1,200,000 a year of this small gear are needed, one on each motor of a four-rotor drone.

- Motor shaft: 1.0 mm with a flat that leaves 0.8 mm. The flat runs from 1.3 to 5.0 mm ahead of the motor's front face.
- Mating gear: an acetal crown gear with 48 teeth of module 0.3 and 20° pressure angle. Its axis crosses the shaft's at right angles, 10.4 mm from the motor's face, and its teeth lie at radii 6.95 to 7.85 mm. Their roots are 1.85 mm from the motor's axis.
- Reduction: 5.33 to 1.
- Speed about 35,700 rpm in hover; torque up to 1.2 mN·m, and 2.6 mN·m for up to 0.1 s when a rotor is blocked.
- It runs dry, must be quiet, and must not slip on the shaft.

48 / 5.33 gives nine teeth. So few teeth are undercut at the root, so the profile is shifted by 0.3 of the module, which thickens them where they bend. The tip radius is 1.68 mm and clears the crown gear's roots by 0.17 mm. At 1.2 mN·m the pitch radius of 1.35 mm carries only 0.9 N, and 1.9 N when the rotor is blocked. Even if one tooth takes that at its tip, 0.62 mm above a root 0.45 mm thick and over the crown teeth's width of 0.9 mm, it bends at 6 × 1.9 × 0.62 / (0.9 × 0.45²) = 39 MPa. Moist PA6 yields at about 45 MPa, so plastic will do.

PA6 runs against acetal as an unlike pair without grease. It is moulded, with teeth and bore formed in the same half of the tool so that they run true at this speed. A pin gate feeds the end face, away from the flanks.

The bore is 0.98 mm with a matching flat. The press fit holds the pinion along the shaft and the flat carries the torque. Between bore and tooth roots 0.57 mm remains. The length of 3.5 mm fills the flat to 0.2 mm from its end and covers the crown teeth with room on both sides.

The model, in build123d:

```python
"""Pinion. It turns about z; z = 0 is its end toward the motor, 1.3 mm ahead of the motor's front face."""

import math
from build123d import *

RIB_DRAFT = 0.6
MOTOR_SHAFT_D = 1
MOTOR_FLAT = 0.8
MODULE = 0.3
PINION_TEETH = 9
PRESSURE_ANGLE = 20
SHIFT = 0.3
PINION_TIP_R = 1.68
PINION_ROOT_R = 1.06
PINION_L = 3.5
PINION_PRESS = 0.02


def sin(degrees):
    return math.sin(math.radians(degrees))


def cos(degrees):
    return math.cos(math.radians(degrees))


def tan(degrees):
    return math.tan(math.radians(degrees))


def polar(radius, degrees, centre=(0, 0)):
    return centre[0] + radius * cos(degrees), centre[1] + radius * sin(degrees)


def boss(x, y, d, root, tip, draft=RIB_DRAFT):
    """A drafted round that has its diameter at the tip."""
    plane = Plane((x, y, root), z_dir=(0, 0, tip - root))
    return Solid.make_cone(d / 2 + abs(tip - root) * tan(draft), d / 2, abs(tip - root), plane) if draft else Solid.make_cylinder(d / 2, abs(tip - root), plane)


def pin(x, y, d, z0, z1):
    return boss(x, y, d, z0, z1, draft=0)


def involute(degrees):
    return tan(degrees) - math.radians(degrees)


def pinion_tooth(radius):
    """The pressure angle, and the half angle of the pinion's tooth in radians, at a radius."""
    angle = math.degrees(math.acos(min(MODULE * PINION_TEETH / 2 * cos(PRESSURE_ANGLE) / radius, 1)))
    return angle, (math.pi / 2 + 2 * SHIFT * tan(PRESSURE_ANGLE)) / PINION_TEETH + involute(PRESSURE_ANGLE) - involute(angle)


def flatted(undersize, z0, z1):
    """A length of the motor's shaft with its flat."""
    return pin(0, 0, MOTOR_SHAFT_D - undersize, z0, z1).split(Plane.YZ.offset(MOTOR_FLAT - MOTOR_SHAFT_D / 2 - undersize / 2), Keep.BOTTOM)


base = MODULE * PINION_TEETH / 2 * cos(PRESSURE_ANGLE)
radii, pitch = [base, (2 * base + PINION_TIP_R) / 3, PINION_TIP_R], 360 / PINION_TEETH
half = [math.degrees(pinion_tooth(r)[1]) for r in radii]
with BuildPart() as pinion:
    with BuildSketch():
        with BuildLine():
            for at in (k * pitch for k in range(PINION_TEETH)):
                for s in (-1, 1):
                    Line(polar(PINION_ROOT_R, at + s * half[0]), polar(base, at + s * half[0]))
                    ThreePointArc(*[polar(r, at + s * h) for r, h in zip(radii, half)])
                CenterArc((0, 0), PINION_TIP_R, at - half[2], 2 * half[2])
                CenterArc((0, 0), PINION_ROOT_R, at + half[0], pitch - 2 * half[0])
        make_face()
    extrude(amount=PINION_L)
    add(flatted(PINION_PRESS, 0, PINION_L), mode=Mode.SUBTRACT)

result = pinion.part
```
